Between the two claws of a log grapple's clamp there is a gap of 451 mm, and this part bridges it near the tips. It holds the claws in line and stops bark and short pieces from slipping through; the closing force itself comes down the arms. At its lower edge it joins a 20 mm round bar that runs from claw tip to claw tip. The claws curve round the log: they are 22 mm deep at the tip and about 62 mm deep 172 mm from the bar's axis, with teeth cut 7.5 mm into the log side. The part must not stand proud of the teeth. 200 are welded in each year.

A flat plate would not follow the claws, so this one is rolled: 8 mm S355, laser cut to a rectangle and curved to an inside radius of 500 mm, hollow toward the log. It is 451 mm wide and fits between the claws without overlap, so each side gets a plain fillet on the claw's face.

It spans 162 mm from the round bar up the claws. Its middle surface lies about 10 mm behind the tooth crests at the bar and 29 mm behind them at the upper edge, so the teeth reach the wood first.

The lower edge butts against the bar, which stiffens it where it meets the ground. The bar's seam is stitched from the middle outward to keep the plate straight.

The part in CadQuery (millimetres):

```python
"""Cross plate. Rolled to follow the claws."""

from math import asin, atan2, cos, degrees, dist, radians, sin
import cadquery as cq


def polar(centre, radius, angle):
    return (centre[0] + radius * cos(radians(angle)), centre[1] + radius * sin(radians(angle)))


def bearing(a, b):
    return degrees(atan2(b[1] - a[1], b[0] - a[0]))


WIDTH = 800
SOLE_W = 84
FRAME_X = (WIDTH - SOLE_W) / 2
SLEEVE_L = 88
ARM_T = 15
ARM_W = 100
FORK_GAP = SLEEVE_L + 2
ARM_OUT = FRAME_X + FORK_GAP / 2 + ARM_T
CRANK_ANGLE, CRANK_R, CRANK_K, CRANK_LINES = 27, 45, 0.43, (214, 604)
CLAW_START, CLAW_BACK_R, CLAW_SWEEP, CLAW_TIP_R = 285, 448, 74, 11
CROSS_T, CROSS_R, CROSS_FRONT, TIP_BAR_D = 8, 500, (-136, -566), 20
CRANK_ALLOWANCE = radians(CRANK_ANGLE) * (CRANK_R + CRANK_K * ARM_T)
SLANT_L = CRANK_LINES[1] - CRANK_LINES[0] - CRANK_ALLOWANCE
CRANK_IN = (2 * CRANK_R + ARM_T) * (1 - cos(radians(CRANK_ANGLE))) + SLANT_L * sin(radians(CRANK_ANGLE))
CRANK_DOWN = (2 * CRANK_R + ARM_T) * sin(radians(CRANK_ANGLE)) + SLANT_L * cos(radians(CRANK_ANGLE))
CRANK_LOSS = SLANT_L + 2 * CRANK_ALLOWANCE - CRANK_DOWN
CLAW_GAP = 2 * (ARM_OUT - CRANK_IN - ARM_T)
CLAW_BACK = (ARM_W / 2 - CLAW_BACK_R, -CLAW_START)
FLAT_TIP = polar(CLAW_BACK, CLAW_BACK_R - CLAW_TIP_R, -CLAW_SWEEP)
CLAW_TIP = (FLAT_TIP[0], FLAT_TIP[1] + CRANK_LOSS)
CROSS_ROOT = polar(CLAW_TIP, TIP_BAR_D / 2, bearing(CLAW_TIP, CROSS_FRONT))
CROSS_ANGLE = 2 * degrees(asin(dist(CROSS_ROOT, CROSS_FRONT) / 2 / (CROSS_R + CROSS_T / 2)))

result = (
    cq.Workplane("YZ")
    .rect(CROSS_T, CLAW_GAP)
    .revolve(CROSS_ANGLE, (CROSS_R + CROSS_T / 2, 0), (CROSS_R + CROSS_T / 2, 1))
)
```
